Each rear wheel of a robotic mower turns on a fixed axle, held well out from the body's plastic side wall. Measured outward from the wall's seat, a flat 62 mm square, the axle's shoulder bears at 52 mm and the middle of the tyre is at 101 mm. The axle end is M14 with two flats 11 mm apart, starting 3 mm from the shoulder; its 21 mm nut is fitted and tightened from the wall's end before the horn is mounted, and the motor's cable leaves through its bore. The wall has a 44 mm hole on the same axis and four M5 screws from inside, on a 33 mm radius at 45° to the vertical. An O-ring of 48 mm bore and 2 mm cord lies in the wall round the hole. In a jolt one wheel takes 220 N; the motor reacts with 10 N m. The place is muddy; 40,000 are needed a year.

Load far from the wall means bending, so the horn is a hollow cone, 46 mm across at its foot and 38 mm near its tip. At the foot 220 N x 95.5 mm = 21 N m acts on a section modulus of 5,680 mm³: under 4 MPa.

The motor's torque decides the tip. An 8 mm end plate has a flatted hole, cast to shape, that holds the axle from turning. With 10 N m the flats carry about 80 MPa on average over 5 mm of contact. A plastic would not bear that; A380 does, with the nut's clamp to relieve the edges.

The horn is open toward the body and still 29 mm wide at the plate, so nut and socket go in from there. A short spigot centres it in the wall's hole. The 4 mm flange covers the O-ring, and four bosses, 9 mm high, are tapped M5. Everything tapers along one draw, so the die needs no slides. Powder coating protects the outside.

CAD program (CadQuery, mm):

```python
"""Axle horn."""

import math
import cadquery as cq

REAR_Y = 187
DRAFT = 0.6
GATE_FLAT = 0.4                              # on a round casting, where the trim die shears the gate
REAR_HALF = 84
PAD = 2
AXLE_SHOULDER = -66
AXLE_THREAD = 14
AXLE_FLATS = 11
AXLE_PLATE = 8
REAR_HUB = 17
HORN_SCREW_R, HORN_FLANGE_R, HORN_L = 33, 30, REAR_Y + REAR_HUB + AXLE_SHOULDER - REAR_HALF - PAD


def tan(degrees):
    return math.tan(math.radians(degrees))


def flatted(d, across, z0, z1, draft=0):
    """A round with two flats, which face along X. It has its sizes at z1, and widens toward z0."""
    height = z1 - z0
    spread = height * tan(draft)
    base = cq.Workplane("XY", origin=(0, 0, z0))
    flats = base.rect(across + 2 * spread, 2 * d).extrude(height, taper=draft)
    return base.circle(d / 2 + spread).extrude(height, taper=draft).intersect(flats)


def horn_casting():
    plate = HORN_L - AXLE_PLATE
    horn = (
        cq.Workplane("XZ")
        .polyline([(0, HORN_L), (0, plate), (14.5, plate), (15.5, plate - 1), (19, -3), (21.4, -3), (21.9, 0), (HORN_FLANGE_R, 0), (HORN_FLANGE_R - 0.2, 4), (24.5, 4), (23, 5.5), (19, HORN_L - 3), (16, HORN_L)])
        .close()
        .revolve(360, (0, 0, 0), (0, 1, 0))
    )
    bosses = (
        cq.Workplane("XY")
        .polarArray(HORN_SCREW_R, 45, 360, 4)
        .circle(11 / 2 + 9 * tan(2))
        .extrude(9, taper=2)
    )
    gate = cq.Plane(
        origin=(HORN_FLANGE_R - GATE_FLAT, 0, 0),
        xDir=(0, 1, 0),
        normal=(math.cos(math.radians(DRAFT)), 0, math.sin(math.radians(DRAFT))),
    )
    return (
        horn.union(bosses)
        .cut(flatted(AXLE_THREAD + 0.2, AXLE_FLATS + 0.1, plate, HORN_L, 1))
        .cut(cq.Workplane(gate).rect(60, 60).extrude(5))
    )


screws = cq.Workplane("XY").polarArray(HORN_SCREW_R, 45, 360, 4).circle(5 / 2).extrude(9)

result = horn_casting().cut(screws)
```
